A steering servo of 8 kg has to stand above the steering bearings of a driverless sweeper and hold its own torque, 250 N m at peak, in both directions. Below is a flat steel plate with four M8 threads at 130 to each side and 45 fore and aft of the steering axis. A bearing cap of 98 diameter rises 49 above that plate on the same axis. The servo's mounting face must lie 64 above the plate; its flange is 120 square with four M8 holes on a 100 square, and its hollow shaft is 50 in diameter. The steering stem rises through the cap, 32 thick, and its 25 end enters that shaft by 64 with 0.04 of play. Make 200 a year, for use under a body panel in damp air.

The servo has to straddle the cap, so I fold a hat from one piece of 6 mm S235: a top, two legs and two feet. Separate pillars would be four parts to make and line up, while a folded hat is one.

Folding alone does not hold the servo square enough to the stem. Its height comes from two bends a side, and legs that differ by 0.5 tilt the servo by 0.5 × 64 / 200 = 0.16 along the stem, four times the play there, which would load stem and gearbox at every turn. So the servo stands on steel shims at its bolts. Once the feet are bolted down, and before the servo goes on, a dial gauge clamped to the stem is turned with it over the top and read beside the four holes. The highest gets no shim, and the others are made up to it in steps of 0.05; legs that differ by 0.5 take 0.25 at two bolts. What is left is at most 0.05 × 64 / 100 = 0.03 along the stem, inside the play. A servo slid on loose would not show these gaps truly, as it can lean by the whole play.

The legs stand 194 apart inside, far enough for the cap and for nuts under the servo's bolts. The top's underside is 58 up, 9 above the cap. At 140 wide it lies under the whole 120 flange and its shims.

Torque goes into the legs edgewise, where a 140 wide plate is stiff: 250 / 0.2 = 1,250 N in each. At the feet each bolt takes 250 / (4 × 0.138) = 454 N sideways. The force in a leg also acts 61 above the plate and tips the leg, which pulls at one of its two bolts with about 1,250 × 0.061 / 0.09 = 850 N. A tightened M8 bolt clamps with some 15 kN, which covers both.

The inside bend radius is 8, which leaves flat metal under the foot bolts. All M8 holes are 9, so the servo can be centred on the shaft, and a 60 opening clears the hollow shaft. The part is laser cut, folded and powder coated.

The part in CadQuery (millimetres):

```python
"""Servo bridge."""

import cadquery as cq

RAIL_H = 50
RAIL_Z = 515
STEER_PLATE_T, HAT_Z, HAT_X, HAT_FOOT_X, HAT_T, SERVO_HOLES = 8, 606, 100, 130, 6, 50
RAIL_TOP = RAIL_Z + RAIL_H / 2


def make_servo_bridge():
    rise = HAT_Z - RAIL_TOP - STEER_PLATE_T
    top = rise + HAT_T
    inside, outside = HAT_X - HAT_T / 2, HAT_X + HAT_T / 2
    foot_end = HAT_FOOT_X + 15
    bend_r = 8
    half = [
        (outside, top),
        (outside, HAT_T),
        (foot_end, HAT_T),
        (foot_end, 0),
        (inside, 0),
        (inside, rise),
    ]

    def inner_bend(e):
        c = e.Center()
        return abs(c.x) < HAT_FOOT_X and 1 < c.z < top - 1

    def outer_bend(e):
        c = e.Center()
        return abs(c.x) < HAT_FOOT_X and not 1 < c.z < top - 1

    p = (
        cq.Workplane("XZ")
        .polyline(half + [(-x, z) for x, z in half[::-1]])
        .close()
        .extrude(70, both=True)
    )
    p = p.edges("|Y").filter(inner_bend).fillet(bend_r)
    p = p.edges("|Y").filter(outer_bend).fillet(bend_r + HAT_T)

    return (
        p.copyWorkplane(cq.Workplane("XY", origin=(0, 0, top)))
        .pushPoints([(0, 0)])
        .hole(60, 8)
        .copyWorkplane(cq.Workplane("XY", origin=(0, 0, top)))
        .rarray(2 * SERVO_HOLES, 2 * SERVO_HOLES, 2, 2)
        .hole(9, 8)  # shims here square the servo to the stem
        .copyWorkplane(cq.Workplane("XY", origin=(0, 0, HAT_T)))
        .rarray(2 * HAT_FOOT_X, 2 * 45, 2, 2)
        .hole(9, 8)
    )


result = make_servo_bridge()
```
